Two sets of PTFE packing rings seal a valve stem, with a coil spring between them. One of these parts goes at each end of the spring and passes its force to the packing.

The stem is 9.45 mm and the bore 16 mm. Each packing set ends in a 90° ridge, centred on 12.75 mm diameter, with a flat crest 0.6 mm wide. The two crests face each other 26.3 mm apart; take either as datum. The spring is 15.2 mm outside, of 2.4 mm wire, 34 mm long when free, with a rate of 23 N/mm. After the packing has settled by 2 mm, it must still press with more than the 210 N that 16 bar exerts on the packing.

The stem slides 14 mm every few minutes and must not be scored. Steam can leak in, at up to 160 °C. At two per valve, we need 12,000 a year.

A steel coil presses on one side of this ring and a soft ridge on the other. PTFE would creep under the coil and use up the spring's travel, so I turn the ring from PEEK tube.

The groove is 82° wide and 1.5 mm deep. The blunter 90° ridge bears on its mouth, 2.6 mm across, and the crest stays 0.5 mm off the bottom.

The ring is 2.8 mm thick, which leaves 1.3 mm behind the groove. With two such rings the spring is 22.7 mm long and gives 11.3 × 23 = 260 N. After 2 mm of settling it gives 214 N, just over the 210 N required. With rings 0.1 mm thinner it would fall below that.

A 9.6 mm bore and a 15.9 mm outside keep the ring clear of stem and wall, so that it can follow the packing as it wears.

The model, in OpenSCAD:

```openscad
// Pressure ring. z = 0 is the grooved face, and the spring presses on the top.
// The crest of the packing's ridge lies inside the groove, at z = 1.0.

$fn = 96;

PACKING_D = 16;
GUIDE_D = 9.5;
STEM_D = 9.45;
VEE = 1.5;
VEE_ANGLE = 82;
PRESSURE_RING_T = 2.8;

VEE_D = (GUIDE_D + PACKING_D) / 2;
VEE_W = VEE * tan(VEE_ANGLE / 2);
GROOVE = [[VEE_D - 2 * VEE_W, 0], [VEE_D, VEE], [VEE_D + 2 * VEE_W, 0]];
RING_BORE = STEM_D + 0.15;
RING_D = PACKING_D - 0.1;  // room to swell in steam
points = concat(
    [[RING_BORE, 0]],
    GROOVE,
    [[RING_D, 0], [RING_D, PRESSURE_RING_T], [RING_BORE, PRESSURE_RING_T]]
);

// Half section of a round piece from corners [diameter, height].
module outline(points) {
    polygon([for (p = points) [p[0] / 2, p[1]]]);
}

rotate_extrude()
    outline(points);
```
